- Job: gives a pool robot's undriven main wheel its grip on tiles and liner.
- Datum: wheel axis, and the wheel's inner face as z = 0, counted outward.
- The axle stands 54 mm above the floor.
- The polypropylene wheel has a rim of radius 44.6 mm and 20 fins, 1.6 to 2 mm thick. They reach radius 49.6 mm at z = 3 and 49.8 mm at z = 19.5.
- A ring on the fins, radius 45 to 47.8 mm, z = 22.3 to 24.5, stays visible. So does the wheel's face inside radius 40.8 mm.
- The wheel well leaves a radius of 61 mm.
- Load: up to 50 N when the robot is set down full of water.
- Chlorinated or salt water, sun, sand.
- 60,000 a year.

The tyre has to grip, and it must never creep round the wheel. I mould TPE straight on to the polypropylene, so nobody stretches or glues a tyre. The tread band runs from about radius 48.6 to 54 mm and stands on the fins, which bite 0.9 to 1.4 mm into it and key it against turning. Between the fins the space under the band stays empty, which saves material and lets the tread give. On the outer side the TPE fills the face from radius 40.8 mm and flows under the visible ring, so it can't slide off sideways. Forty-four grooves, about 1.7 mm deep, cross the tread. They narrow from 3 to 2.3 mm and end before the outer shoulder, so the mould draws them straight out along the axis.

The model, in FreeCAD:

```python
"""Tyre."""

import FreeCAD as App
import Part
from FreeCAD import Vector
from math import radians, tan

DRAFT = 1
RIB_DRAFT = 0.6
WHEEL_R = 54
WHEEL_W = 24.5
WHEEL_FACE_R, WHEEL_RING = 40.8, (45, 47.8)
WHEEL_FINS, TREADS, TYRE_BORE = 20, 44, 48.6


def rect(x0, x1, y0, y1, z, inset=0):
    """A rectangular wire at height z, drawn in by inset."""
    x0, x1, y0, y1 = x0 + inset, x1 - inset, y0 + inset, y1 - inset
    return Part.makePolygon([Vector(x0, y0, z), Vector(x1, y0, z), Vector(x1, y1, z), Vector(x0, y1, z), Vector(x0, y0, z)])


def prism(x0, x1, y0, y1, z0, z1, draft=DRAFT):
    """A drafted block: as given at z0, narrower at z1."""
    inset = abs(z1 - z0) * tan(radians(draft))
    return Part.makeLoft([rect(x0, x1, y0, y1, z0), rect(x0, x1, y0, y1, z1, inset)], True, True)


def turned(corners):
    """A half section (radius, z) revolved about Z."""
    points = [Vector(r, 0, z) for r, z in corners]
    face = Part.Face(Part.makePolygon(points + points[:1]))
    return face.revolve(Vector(0, 0, 0), Vector(0, 0, 1), 360)


def polar(shape, count):
    return [shape.rotated(Vector(0, 0, 0), Vector(0, 0, 1), k * 360 / count) for k in range(count)]


def round_rim(shape, rim_radius, radius):
    """Fillet the circular edge that has the given rim radius."""
    edges = [e for e in shape.Edges if isinstance(e.Curve, Part.Circle) and abs(e.Curve.Radius - rim_radius) < 1e-4]
    return shape.makeFillet(radius, edges)


WHEEL_STEP, TYRE_SHOULDER, RING_UNDER, WHEEL_RIM_R = WHEEL_W - 4, WHEEL_W - 5, WHEEL_W - 2.2, 44.6
WHEEL_FIN = [(43, 3), (TYRE_BORE + 1, 3), (TYRE_BORE + 1.2, TYRE_SHOULDER), (WHEEL_RING[1] + 0.15, RING_UNDER),
             (WHEEL_RING[1] - 0.5, WHEEL_W - 1.5), (43, WHEEL_W - 1.5)]

# the inner side follows the rim, face and ring of the wheel
TYRE = [(TYRE_BORE + 0.2, 0), (WHEEL_R - 0.6, 0), (WHEEL_R, TYRE_SHOULDER), (WHEEL_R - 0.3, WHEEL_W),
        (WHEEL_RING[1], WHEEL_W), (WHEEL_RING[1], RING_UNDER), (WHEEL_RING[0], RING_UNDER), (WHEEL_RING[0], WHEEL_W),
        (WHEEL_FACE_R, WHEEL_W), (WHEEL_FACE_R + 0.1, WHEEL_STEP), (WHEEL_RIM_R, WHEEL_STEP),
        (WHEEL_RIM_R - 0.4 * 2 / WHEEL_STEP, WHEEL_STEP - 2), (TYRE_BORE - 0.2, WHEEL_STEP - 2)]


def make_tyre():
    tyre = turned(TYRE)
    tyre = round_rim(tyre, WHEEL_R - 0.6, 3)
    tyre = round_rim(tyre, WHEEL_R - 0.3, 2.5)
    tread = prism(WHEEL_R - 2.2, WHEEL_R + 3, -1.5, 1.5, -1, TYRE_SHOULDER - 0.5)
    tyre = tyre.cut(polar(tread, TREADS))
    # fins that carry the ring and key the tyre
    fin = prism(40, 52, -0.8, 0.8, 3, WHEEL_W - 1.5, -RIB_DRAFT).common(turned(WHEEL_FIN))
    return tyre.cut(polar(fin, WHEEL_FINS))


result = make_tyre()
Part.show(result)
```
